- A shutter's shaft passes here from air into high vacuum. The part guides it, gives its seals their bore and carries the stop for its knob.
- Datum: the source flange's vacuum face, z 0, with z outward.
- Flange: stainless steel, 12 thick, with a 12.1 hole. The joint must be tight for good.
- Shaft: 7.94 across. It has two O-rings of 1.5 cord, at z 17 and 23, in grooves of 5.7 root. It goes in from the vacuum side, through the bush below, with the rings on.
- A plastic bush, 10.05 outside and 4 long, guides the shaft at z 0 to 4.
- Knob: 26 across, its foot at z 30. A slot in the foot runs on a 2.5 mm pin, 6.5 from the axis and 3 proud.
- A hand may turn the knob against that pin with 1 N·m.
- Yearly need: 60.

Permanent tightness points to brazing, so the gland is 304L like other brazed vacuum parts: its low carbon keeps the steel from losing corrosion resistance in the furnace. It is turned from bar.

A 12 mm spigot fills the flange's hole over its full 12 mm. A collar of 19 x 3 lies on the outer face and sets the depth during brazing.

The bore is 8.1. Over the grooves' 5.7 root that leaves 1.2 mm for a 1.5 cord, a 20% squeeze. At the vacuum end a 10 mm seat, 4 deep, takes the bush and leaves a 1 mm wall.

The O-rings stand 5.7 + 2 x 1.5 = 8.7 across on the shaft, 0.3 a side more than the bore, so a sharp corner behind the bush could cut them as the shaft goes in. The bore therefore starts with a lead-in: 9 across at z 4, tapering to 8.1 over 1.2 mm. The edge where it meets the bore is polished smooth. Round its mouth a shoulder 0.5 wide is left to stop the bush.

Above the collar the body is 13 across, then widens to 18 for the stop pin, which needs metal on both sides: 1.2 toward the bore and 1.25 outside. The pin's hole is reamed to 2.48 for a press fit, 3 deep. A hard twist puts 1,000 / 6.5 = 154 N on it.

CAD program (build123d, mm):

```python
"""Source gland."""

from build123d import *

TIGHT = 0.02
SPINDLE_BORE = 8.1
SPINDLE_BUSH = (10, 4)
SPINDLE_LEAD = (9, 1.2)  # the taper that squeezes the O-rings into the bore: mouth, length
STOP_R, STOP_PIN = 6.5, 2.5  # the pin that runs in each knob's arc slot
SOURCE_T = 12
GLAND_TOP = 30
CUT = Mode.SUBTRACT
CENTRE = [(0, 0)]
ON_BASE = (Align.CENTER, Align.CENTER, Align.MIN)


def rod(d, z0, z1, at=CENTRE, on=Plane.XY, mode=Mode.ADD):
    with Locations(*[on.location * Pos(x, y, min(z0, z1)) for x, y in at]):
        Cylinder(d / 2, abs(z1 - z0), align=ON_BASE, mode=mode)


def bore(d, z0, z1, at=CENTRE, on=Plane.XY):
    rod(d, z0, z1, at, on, CUT)


def reamed(d, z0, z1, at=CENTRE, on=Plane.XY):
    """Blind reamed holes from z0 to z1, with the pilot hole 1 deeper."""
    bore(d, z0, z1, at, on)
    bore(round(d - 0.2, 1), z1, z1 + (1 if z1 > z0 else -1), at, on)


def outline(*points):
    """A polygon; a third number rounds that corner."""
    with BuildSketch() as sketch:
        with BuildLine():
            Polyline(*[p[:2] for p in points], close=True)
        make_face()
        for x, y, r in (p for p in points if len(p) == 3):
            fillet(sketch.vertices().sort_by_distance((x, y, 0))[0], r)
    return sketch.sketch


def turned(*profile, on=Plane.XY, mode=Mode.ADD):
    """Revolves (diameter, height) points."""
    section = outline(*[(d / 2, *rest) for d, *rest in profile])
    revolve(section.moved(on.location * Plane.XZ.location).faces(), Axis(on.origin, on.z_dir), mode=mode)


def spindle_way(z0, z1, at=CENTRE):
    """The reamed bore in which a spindle's O-rings run, with the seat of its bush on the vacuum side and a lead-in behind it."""
    bore(SPINDLE_BORE, z0, z1, at)
    bore(SPINDLE_BUSH[0], z0, z0 + SPINDLE_BUSH[1], at)
    (mouth, length), start = SPINDLE_LEAD, z0 + SPINDLE_BUSH[1]
    for x, y in at:  # polish the edge where the taper meets the bore
        turned((0, start), (mouth, start), (SPINDLE_BORE, start + length), (0, start + length), on=Plane((x, y, 0)), mode=CUT)


with BuildPart() as gland:
    turned((0, 0), (12, 0), (12, SOURCE_T), (19, SOURCE_T), (19, SOURCE_T + 3), (13, SOURCE_T + 3), (13, GLAND_TOP - 5.5),
           (18, GLAND_TOP - 5.5), (18, GLAND_TOP), (0, GLAND_TOP))
    spindle_way(0, GLAND_TOP)
    reamed(STOP_PIN - TIGHT, GLAND_TOP, GLAND_TOP - 3, [(STOP_R, 0)])

result = gland.part
```
